- Job: tie the two sides of a grill cart together behind the top edge of its doors, which reach up to z = 635, and give the doors their upper hinges and magnets.
- Datum: middle of the cart, deck top, back of the cart; x sideways, y negative to the front, z up.
- Side panels have 25 mm front flanges from x = ±445 to ±470, front face at y = -404; screw points at x = ±457.5, z = 606 and 626.
- Hinge brackets screw on from the front at x = ±284, z = 607.5 and 623.5.
- Two magnets of 30 N each sit on the front at x = ±40, z = 616, with screws 12 mm to either side.
- A heat shield's front edge, with its underside at z = 596, is screwed on from below at x = -382 and 218, y = -389.
- Corner trims lie on top at z = 637, with screws at x = ±420, y = -391.
- Needed: 10,000 a year, for outdoor use.

Opening both doors pulls the middle of the rail forward with 60 N. A flat 1 mm strip over 915 mm would bend far out of line. Folding 25 mm flanges back along the top and bottom raises the second moment of area to about 5,800 mm⁴, and the rail then bends about 0.8 mm.

The flanges also give the trims and the heat shield their seats, so no extra brackets are needed. They stop at x = ±442, 3 mm short of the side panels' flanges. Only the flat web runs on to ±470 and laps those flanges for the screws.

The material is 1 mm stainless 430, blanked, pierced and folded twice. Hinges and trims are screwed into 3.2 mm holes in the rail. The magnets, the shield and the side panels take the thread themselves, so their screws pass 4.8 mm holes.

The model, in CadQuery:

```python
"""Front rail."""

import cadquery as cq

T = 1
RELIEF = 3  # a flange stops so far from a corner
LIP = 25
PILOT = 3.2
CLEAR = 4.8
SKIRT, HALF, FRONT = 63, 470, -405
RAIL_TOP, RAIL_H = 637, 42  # above the deck
DOOR_H = 698
HINGE_X = 284
SHIELD_X = -82
SIDES = (-1, 1)

EDGE = HALF - LIP / 2
TAPPED = {
    "rail": [(s * EDGE, RAIL_TOP - z) for s in SIDES for z in (11, 31)],
    "upper magnets": [(s * 40 + x, RAIL_TOP - RAIL_H / 2) for s in SIDES for x in (-12, 12)],
    "shield front": [(SHIELD_X + x, FRONT + 16) for x in (-300, 300)],
    "hinges": [(s * HINGE_X, DOOR_H + 1.5 - SKIRT - z) for s in SIDES for z in (13, 29)],
    "trims": [(s * 420, FRONT + 14) for s in SIDES],
}

low, back = RAIL_TOP - RAIL_H, FRONT + LIP
length = 2 * (HALF - LIP - RELIEF)
middle = (low + RAIL_TOP) / 2

# Channel with its open side to the back
inside = (
    cq.Workplane("XY", origin=(0, (FRONT + T + back) / 2, middle))
    .box(length, LIP - T, RAIL_H - 2 * T)
    .edges("|X and <Y")
    .fillet(T)
)
rail = (
    cq.Workplane("XY", origin=(0, (FRONT + back) / 2, middle))
    .box(length, LIP, RAIL_H)
    .edges("|X and <Y")
    .fillet(2 * T)
    .cut(inside)
)

# Front sheet, longer than the flanges
sheet = cq.Workplane("XY", origin=(0, FRONT + T / 2, middle)).box(2 * HALF, T, RAIL_H - 2 * RELIEF)
rail = rail.union(sheet)

# Holes in the front
rail = (
    rail.copyWorkplane(cq.Workplane("XZ", origin=(0, FRONT, 0)))
    .pushPoints(TAPPED["rail"] + TAPPED["upper magnets"])
    .circle(CLEAR / 2)
    .cutBlind(-2 * T)
    .copyWorkplane(cq.Workplane("XZ", origin=(0, FRONT, 0)))
    .pushPoints(TAPPED["hinges"])
    .circle(PILOT / 2)
    .cutBlind(-2 * T)
)

# Holes in the lower and upper flanges
rail = (
    rail.copyWorkplane(cq.Workplane("XY", origin=(0, 0, low)))
    .pushPoints(TAPPED["shield front"])
    .circle(CLEAR / 2)
    .cutBlind(2 * T)
    .copyWorkplane(cq.Workplane("XY", origin=(0, 0, RAIL_TOP)))
    .pushPoints(TAPPED["trims"])
    .circle(PILOT / 2)
    .cutBlind(-2 * T)
)

result = rail
```
